- Keeps water from leaking up round a tap's spindle while the tap is open.
- Spindle: smooth 7.9 mm brass shank, which turns 2.75 times and slides 4.8 mm.
- Housing: plain 11.5 mm bore with a flat floor, the datum. The shank leaves through an 8 mm hole in the floor.
- Gland above: its end face is first set 2.7 mm over the floor, and can be screwed further down as the seal wears. It has a hollow cone, 10.7 mm wide at the face and narrowing to 8.2 mm over 1.25 mm.
- Water to 45 °C at 1.0 MPa, tested at 2 MPa; silicone grease.
- 100,000 a year.

The seal must grip a shank that both turns and slides, and follow the gland as it wears. A plain ring of EPDM, 70 Shore A, does this and suits warm water and silicone grease.

It is 11.5 mm outside, 7.7 mm inside and 3 mm thick. The hole is 0.2 mm tight on the shank, so it grips all round before the gland is tightened. The gland then shortens it by 0.3 mm, or 10%, and the hollow cone wedges it inwards. The ring's 172 mm³ almost fills the 175 mm³ left for it, so a small further turn of the gland raises the pressure quickly.

It is compression moulded. The mould parts at an end face, which keeps flash off the two surfaces that seal.

CAD program (FreeCAD, mm):

```python
"""Packing."""

import FreeCAD as App
import Part
from FreeCAD import Vector

PACKING = (11.5, 7.7, 3)


def ring(outside, hole, thick):
    body = Part.makeCylinder(outside / 2, thick)
    # start the bore below the ring and run it out above
    bore = Part.makeCylinder(hole / 2, thick + 2, Vector(0, 0, -1))
    return body.cut(bore)


result = ring(*PACKING)
Part.show(result)
```
